Design the sliding catch that keeps a drive carrier's handle shut until someone pinches it.

Datum: x from the carrier's centreline, y back from the handle's face, z from the handle's middle plane.

- It slides along x on a 2 mm pin at y 4.7, z 0, in a pocket from x 20.5 to 40.5, y 1.5 to 7.6, z ±6.9.
- A window in the 1.5 mm face, x 28 to 34.4 and 10.6 high, lets the finger reach it. The finger pushes toward -x, against a post at x 15.
- A coil spring, 3.1 across, sits on the pin from x 20.5 and is 7.3 long when fitted. It gives 2 N then, and about 1 N more per mm.
- The fixed keeper is a rib whose edge is at x 36.2, from y 8.1 to 10.1, with a sloping front. The catch must ride over it on shutting and then hold 35 N.
- Release within 3 mm of travel, 10 N at most.
- UL 94 V-0; easy to spot. 200,000 a year.

Sliding on steel and snapping over a rib call for a tough, slippery plastic, so the latch is moulded in PA6 V0, in magenta.

The claw reaches x = 38.1 and overlaps the keeper by about 1.9 mm. Its rear flank is a ramp that pushes the latch aside on shutting; its front face is square and holds. The claw's neck is 2.5 x 5.4 mm. With 35 N acting about 2.4 mm off its middle, it sees some 15 MPa in bending, which PA6 carries easily.

The tab is 2.8 mm wide and meets the window's left edge after 3 mm of travel, 1.1 mm more than the claw needs. The spring then gives about 5 N. The tab stands 6.6 mm out of the face, and its outer side is hollowed for the fingertip.

A plate 12.6 mm high behind the window keeps the tab from pulling through. The barrel has a 2.2 mm bore over its whole 12.6 mm length, so that it doesn't tilt and jam. Draft runs from the middle plane both ways.

The model, in CadQuery:

```python
"""Latch. z = 0 is the middle plane."""

import cadquery as cq

WIDTH = 85
WALL, EDGE_R = 1.5, 0.5
PLAY = 0.2  # between pieces that turn, slide or snap together
DRAFT = 1
MOUTH_Y = 8
KEEPER_X = 36.2
KEEPER_T = 2
HANDLE_Y = 7.6
PIN_D = 2
PIN_L = 25
PIN_Y = 4.7
PIN_SEAT = 3
END_WALL = 2
PIN_X, PIN_HOLE = WIDTH / 2 - PIN_L, PIN_D + PLAY
LATCH_ROOM = (PIN_X + PIN_SEAT, WIDTH / 2 - END_WALL)
TAB, TAB_L, TAB_H = (31, 33.8), 6.6, 10
SLIDER_X, PLATE, PLATE_H, BARREL_H = 27.8, (WALL + 0.25, 3.1), 12.6, 5.4
CLAW_X, CLAW_REACH, CLAW_Y = (33.4, KEEPER_X - 0.3), 38.1, (MOUTH_Y + KEEPER_T + 0.15, 14.4)

end = LATCH_ROOM[1] - 0.1

# Plate behind the window
plate = (
    cq.Workplane("XY")
    .moveTo(SLIDER_X, PLATE[0])
    .rect(end - SLIDER_X, PLATE[1] - PLATE[0], centered=False)
    .extrude(PLATE_H / 2, both=True, taper=DRAFT)
)

# Tab, hollowed for the fingertip
tab = (
    cq.Workplane("XY")
    .moveTo(TAB[1], -0.5)
    .lineTo(TAB[1], PLATE[1] - 0.5)
    .lineTo(TAB[0], PLATE[1] - 0.5)
    .lineTo(TAB[0], EDGE_R - TAB_L)
    .tangentArcPoint((TAB[0] + EDGE_R, -TAB_L), relative=False)
    .lineTo(TAB[1] - EDGE_R, -TAB_L)
    .tangentArcPoint((TAB[1], EDGE_R - TAB_L), relative=False)
    .lineTo(TAB[1], 1.2 - TAB_L)
    .threePointArc((TAB[1] - 0.6, (0.7 - TAB_L) / 2), (TAB[1], -0.5))
    .close()
    .extrude(TAB_H / 2, both=True, taper=DRAFT)
)

# Barrel on the guide pin, and the claw: a ramp to shut, a square face to hold
back = HANDLE_Y - 0.05
barrel = (
    cq.Workplane("XY")
    .polyline([
        (SLIDER_X, PLATE[0]), (end, PLATE[0]), (end, back), (CLAW_X[1], back), (CLAW_X[1], CLAW_Y[0]), (CLAW_REACH, CLAW_Y[0]),
        (CLAW_X[1] - 0.4, CLAW_Y[1]), (CLAW_X[0], CLAW_Y[1]), (CLAW_X[0], back), (SLIDER_X, back),
    ])
    .close()
    .extrude(BARREL_H / 2, both=True, taper=DRAFT)
)
pin_hole = cq.Workplane("YZ").center(PIN_Y, 0).circle(PIN_HOLE / 2).extrude(WIDTH / 2)

result = plate.union(tab).union(barrel).cut(pin_hole)
```
